Background: in a small camera winder the motor lies flat and the gears stand upright. This part turns the corner and passes the drive on. Heights are in mm above the support plate.
- Fixed upright axle, 2 mm; a sleeve 4 mm across ends 11 above the plate.
- Input: a 12-tooth straight bevel pinion, module 0.5, shift +0.3, on a horizontal axis 5.9 high. Its teeth lie 6.3 to 9 from the upright axis. Reduction 3:1.
- Output: a 36-tooth spur wheel, module 0.5, shift -0.3, at 12 mm centres, lying at 4.5 to 6.6. It sweeps over this part to within 2.7 of the axle.
- Pinion speed up to 11,000 rpm, torque up to 6.8 mN m.
- Should run quietly.
- 100,000 a year, with no gear cutting.

The spur wheel sweeping overhead shapes this part. The 36 bevel teeth reach about 4.05 mm above the plate, which leaves some 0.4 mm under that wheel. Inside them the body is dished down to 3.1 mm, and a 12-tooth spur pinion rises from the dish to 7.1 mm, so the output wheel meshes over its full face.

I mould both gears in one piece of acetal, which runs quietly against a nylon pinion. The load is small: 6.8 mN m at the bevel pinion's mean radius of 2.55 mm is 2.7 N. The spur teeth carry more: three times the torque, 20.4 mN m, at 3 mm is 6.8 N. Over 2.1 mm of face that bends them to about 26 MPa (Lewis, form factor 0.245), well under acetal's yield of some 65 MPa.

A 4.8 mm hub runs down to the plate and up towards the sleeve, 10.85 mm in all, with 0.15 mm of end play. The long bore keeps the wheel from tilting. It is moulded small, with the gate in a skin across it, then drilled and reamed to 2.04 mm; so no gate mark is left on a running face.

CAD program (CadQuery, mm):

```python
"""Bevel wheel, upright on the axle's axis; the top of the support plate is at z = 6.6 (GEAR_FOOT)."""

from math import acos, atan, cos, degrees, hypot, pi, radians, sin, tan
import cadquery as cq

DRAFT = 1
PLATE = 1.2
PLATE_Z = 5.4
PILLAR = 18
MODULE = 0.5
SHIFT = 0.3
BACKLASH = 0.05
ROOT_FILLET = 0.1
PINION = 12
WHEEL = 36
GEAR_BORE = 2.04
GEAR_HUB = 4.8
FACE = 2.1
SHORT, LONG = 4.5, 7  # lengths of the sleeves under the output wheel and above this part
GEAR_FOOT = PLATE_Z + PLATE
BEVEL_L = PILLAR - LONG - 0.15
FIRST_Z = GEAR_FOOT + SHORT
BEVEL_IN, BEVEL_OUT, BEVEL_BACK = 6.3, MODULE * WHEEL / 2, 7.4
MOTOR_Z = 12.5


def rod(d, z0, z1):
    """An upright round of diameter d at z0, narrowing toward z1 by the draft."""
    high = abs(z1 - z0)
    up = cq.Vector(0, 0, 1 if z1 > z0 else -1)
    cone = cq.Solid.makeCone(d / 2, d / 2 - high * tan(radians(DRAFT)), high, cq.Vector(0, 0, z0), up)
    return cq.Workplane(obj=cone)


def flank(teeth, shift):
    """One flank of a 20 degree involute tooth that lies along +x, from its filleted root to the tip."""
    angle, pitch = radians(20), MODULE * teeth / 2
    base, root, tip = pitch * cos(angle), pitch + MODULE * (shift - 1.25), pitch + MODULE * (shift + 1)
    half = (pi / 2 + 2 * shift * tan(angle) - BACKLASH / MODULE) / teeth + tan(angle) - angle
    points = []
    for k in range(7):
        r = root + (tip - root) * k / 6
        roll = acos(min(base / r, 1))
        side = half - tan(roll) + roll + (0 if k else ROOT_FILLET / r)
        points.append((r * cos(side), r * sin(side)))
    return points


def tooth(plane, teeth, shift):
    """The closed outline of one tooth on a plane."""
    side = flank(teeth, shift)
    other, inner = [(x, -y) for x, y in side], side[0][0] - 0.3
    return (
        cq.Workplane(plane)
        .spline(side)
        .lineTo(*other[-1])
        .spline(other[-2::-1], includeCurrent=True)
        .lineTo(inner, other[0][1])
        .lineTo(inner, side[0][1])
        .close()
    )


def ring(one, teeth, turn):
    """All the teeth of a gear, the first one turned from +x."""
    return cq.Workplane("XY").polarArray(0, turn, 360, teeth).eachpoint(lambda place: one.moved(place))


def spur(teeth, z0, z1):
    """Pinions have a tooth on +x, wheels a gap."""
    shift = SHIFT if teeth == PINION else -SHIFT
    one = tooth("XY", teeth, shift).extrude(z1 - z0).val()
    return (
        cq.Workplane("XY")
        .circle(MODULE * (teeth / 2 + shift - 1.25))
        .extrude(z1 - z0)
        .union(ring(one, teeth, 0 if teeth == PINION else 180 / teeth))
        .translate((0, 0, z0))
    )


def bevel(teeth, mate, shift, turn):
    """A straight bevel gear with its apex at the origin and its body toward -z, left long for trimming."""
    cone, reach = atan(teeth / mate), MODULE * hypot(teeth, mate) / 2
    back = cq.Plane(
        origin=(0, 0, -reach / cos(cone)),
        xDir=(cos(cone), 0, sin(cone)),
        normal=(-sin(cone), 0, cos(cone)),
    )
    wire = tooth(back, teeth / cos(cone), shift).val()
    one = cq.Solid.makeLoft([wire.scale(k) for k in (0.55, 1.15)], True)
    root = cone - atan(MODULE * (1.25 - shift) / reach)
    deep = 1.5 * reach * cos(root)
    return (
        cq.Workplane("XZ")
        .polyline([(0, -0.3 * deep), (0, -deep), (deep * tan(root), -deep), (0.3 * deep * tan(root), -0.3 * deep)])
        .close()
        .revolve(360, (0, 0, 0), (0, 1, 0))
        .union(ring(one, teeth, turn))
    )


web = MOTOR_Z - 2.8
wheel = (
    bevel(WHEEL, PINION, -SHIFT, 180 / WHEEL)
    .translate((0, 0, MOTOR_Z))
    .intersect(rod(2 * BEVEL_OUT, BEVEL_BACK, MOTOR_Z))
    .cut(rod(2 * BEVEL_IN, MOTOR_Z, web))
    .union(rod(GEAR_HUB, web, GEAR_FOOT))
    .union(spur(PINION, web, FIRST_Z + FACE + 0.5))
    .union(rod(GEAR_HUB, FIRST_Z, GEAR_FOOT + BEVEL_L))
    .cut(cq.Workplane("XY", origin=(0, 0, GEAR_FOOT)).circle(GEAR_BORE / 2).extrude(BEVEL_L))
)

result = wheel
```
